A depth camera has to hang behind a robot's front window, below the waist deck. Design what holds it.

Measure from the robot's axis, y forward, and down from the deck's underside.
- The deck is 5 mm thick, with 5.5 mm holes at x = ±18, y = 72. Once the deck is in place, only its top can be reached with a tool.
- The camera is 90 × 25 × 25 mm and weighs 72 g. It stands on its base, 78 mm down, centred at y = 184, with M3 threads in the base at x = ±22.5.
- A small sensor arm, about 100 g with its centre of mass at y = 157, is put on from the front; screws from behind enter its M3 threads at x = ±15, 33 mm down. Its back lies at y = 127.
- A ledge of the outer shell fills the space from y = 132 forward, down to 14 mm.

The robot shakes when it crosses door sills. One per robot, 150 a year.

The ledge rules out dropping straight down above the camera. The shelf therefore runs forward under the deck, drops behind the ledge and steps forward again: a Z of 2 mm steel S235, 60 mm wide, laser cut, bent twice and zinc plated.

The drop's front face is at y = 127, where the sensor arm lies against it, 5 mm behind the ledge. The lower flange reaches y = 198, so the camera rests on it over its full depth.

Screws can only come from above, so two M4 clinch nuts sit in the upper flange. The deck's 5.5 mm holes leave some room to square the camera to the window. The flange runs on 12 mm behind the nuts and props itself against the deck.

The camera's 0.7 N at 112 mm, the arm's 1 N at 85 mm and the shelf's own 2 N at about 55 mm give 0.27 N·m. Across the nuts' holes that is 270 / 33 = 8 MPa, which leaves plenty for shaking.

The model, in CadQuery:

```python
"""Depth camera shelf. X points forward from the robot's axis, and the deck's underside is at Z = 668."""

import cadquery as cq

CLEAR = {3: 3.4, 4: 4.5, 5: 5.5, 6: 6.6, 8: 9}
CLINCH_HOLE = 5.4  # self-clinching nut M4
FLOOR_SENSOR_HOLES = 30
WAIST_Z = 668
DEPTH_CAMERA_AT = (0, 184, 590)
DEPTH_CAMERA_HOLES = 45
SHELF_T, SHELF_W, SHELF_Y, SHELF_HOLES = 2, 60, (60, 126, 198), (36, 72)
LOOKOUT_KNEE = (182, 618)
LOOKOUT_HOLE = 17


def edge_at(x, z):
    """The bend edge across the sheet at this X and Z."""
    return cq.selectors.NearestToPointSelector((x, 0, z))


def make_depth_camera_shelf():
    start, end = SHELF_Y[0], SHELF_Y[2]
    back, front = SHELF_Y[1] - SHELF_T / 2, SHELF_Y[1] + SHELF_T / 2
    top, floor = WAIST_Z, DEPTH_CAMERA_AT[2]

    shelf = (
        cq.Workplane("XZ")
        .polyline([
            (start, top - SHELF_T),
            (back, top - SHELF_T),
            (back, floor - SHELF_T),
            (end, floor - SHELF_T),
            (end, floor),
            (front, floor),
            (front, top),
            (start, top),
        ])
        .close()
        .extrude(SHELF_W / 2, both=True)
    )

    # inside and outside of the two bends
    shelf = shelf.edges(edge_at(back, top - SHELF_T) + edge_at(front, floor)).fillet(SHELF_T)
    shelf = shelf.edges(edge_at(front, top) + edge_at(back, floor - SHELF_T)).fillet(2 * SHELF_T)

    return (
        shelf
        .copyWorkplane(cq.Workplane("XY", origin=(SHELF_HOLES[1], 0, top)))
        .pushPoints([(0, -SHELF_HOLES[0] / 2), (0, SHELF_HOLES[0] / 2)])
        .hole(CLINCH_HOLE, SHELF_T)
        .copyWorkplane(cq.Workplane("XY", origin=(DEPTH_CAMERA_AT[1], 0, floor)))
        .pushPoints([(0, -DEPTH_CAMERA_HOLES / 2), (0, DEPTH_CAMERA_HOLES / 2)])
        .hole(CLEAR[3], SHELF_T)
        .copyWorkplane(cq.Workplane("YZ", origin=(front, 0, LOOKOUT_KNEE[1] + LOOKOUT_HOLE)))
        .pushPoints([(-FLOOR_SENSOR_HOLES / 2, 0), (FLOOR_SENSOR_HOLES / 2, 0)])
        .hole(CLEAR[3], SHELF_T)
    )


result = make_depth_camera_shelf()
```
